- What it does: pushes a ratchet wheel round, stroke by stroke, to charge a spring by hand. When a motor charges instead, it rides over the teeth.
- Datum: the wheel's axis; x right, y up. The wheel turns clockwise and is hardened.
- Wheel: 33 teeth with radial faces, 10° apart, root radius 50 mm, tip radius 54 mm, 7.7 mm thick. Three more are left out side by side, where the pawl works once the spring is charged, so that it then pushes nothing.
- Pivot: a shoulder screw of Ø8, 8 mm long under its head, on an arm that swings about (46, 77) at 36 mm radius, from 25° above level to 15° below.
- At the start of the stroke the nose must meet a tooth at its root, 15° above level.
- Load: the wheel resists with up to 49 N m.
- A light tension spring, hooked on a 4 mm peg in the part, keeps it in the teeth.
- 800 a year.

Pivot and tooth positions set the length: 85 mm from pivot to nose. At the start of the stroke the push passes the wheel's axis at 40.6 mm, so 49 N m makes 1.2 kN.

Nose and pivot both wear, so I mill the pawl from 16MnCr5 bar, case-harden it and grind the 8 mm pivot hole. At 7.6 mm thick it runs freely on the 8 mm shoulder and still covers nearly the whole tooth.

The working face leans back 55° from the line of push. A radial tooth face stands at 54° there, so the two lie flat together and the push draws the nose into the root. The nose is rounded by 0.5 mm.

Behind the nose the belly is hollowed, or it would strike the tip of the next tooth. That leaves about 9 mm of height off the line of push, and some 110 MPa. Further back the body is deeper. The peg's hole sits 25 mm from the pivot.

CAD program (CadQuery, mm):

```python
"""Drive pawl. The origin is its pivot, not the wheel's axis; the nose lies on +x, the wheel on the -y side."""

from math import cos, radians, sin, sqrt
import cadquery as cq


def polar(radius, angle, centre=(0, 0)):
    return centre[0] + radius * cos(radians(angle)), centre[1] + radius * sin(radians(angle))


PAWL_T = 7.6
PIVOT_D = 8
TOOTH_ROUND = 0.5
PAWL_L = 85
PAWL_HUB_R = 9
PAWL_NOSE_L = 14
PAWL_BELLY = 2.8
PAWL_BACK = 11.5
PAWL_WEB = 7
PAWL_RAKE = 55
PEG_D = 4
PAWL_PEG = (25, 3)


def round_corner(body, point, radius):
    """Fillets the upright edge at (x, y)."""
    spot = cq.selectors.NearestToPointSelector((*point, PAWL_T / 2))
    return body.edges("|Z").edges(spot).fillet(radius)


# corner and its radius
corners = [
    ((PAWL_L / 2, -PAWL_WEB), 40),
    ((PAWL_L - PAWL_NOSE_L, PAWL_BELLY), 20),
    ((PAWL_L, 0), TOOTH_ROUND),
    (polar(PAWL_NOSE_L / 2, 180 - PAWL_RAKE, (PAWL_L, 0)), 3),
    ((PAWL_L - PAWL_NOSE_L, PAWL_BACK), 8),
]

part = (
    cq.Workplane("XY")
    .polyline([(0, -PAWL_WEB), *[point for point, _ in corners], (0, PAWL_HUB_R)])
    .close()
    .extrude(PAWL_T)
)
for point, radius in corners:
    part = round_corner(part, point, radius)

# hub, blended into the underside of the web
part = part.union(cq.Workplane("XY").circle(PAWL_HUB_R).extrude(PAWL_T))
part = round_corner(part, (sqrt(PAWL_HUB_R**2 - PAWL_WEB**2), -PAWL_WEB), 4.5)

# pivot and peg holes
part = part.cut(cq.Workplane("XY").circle(PIVOT_D / 2).extrude(PAWL_T))
part = part.cut(cq.Workplane("XY").center(*PAWL_PEG).circle(PEG_D / 2).extrude(PAWL_T))

result = part
```
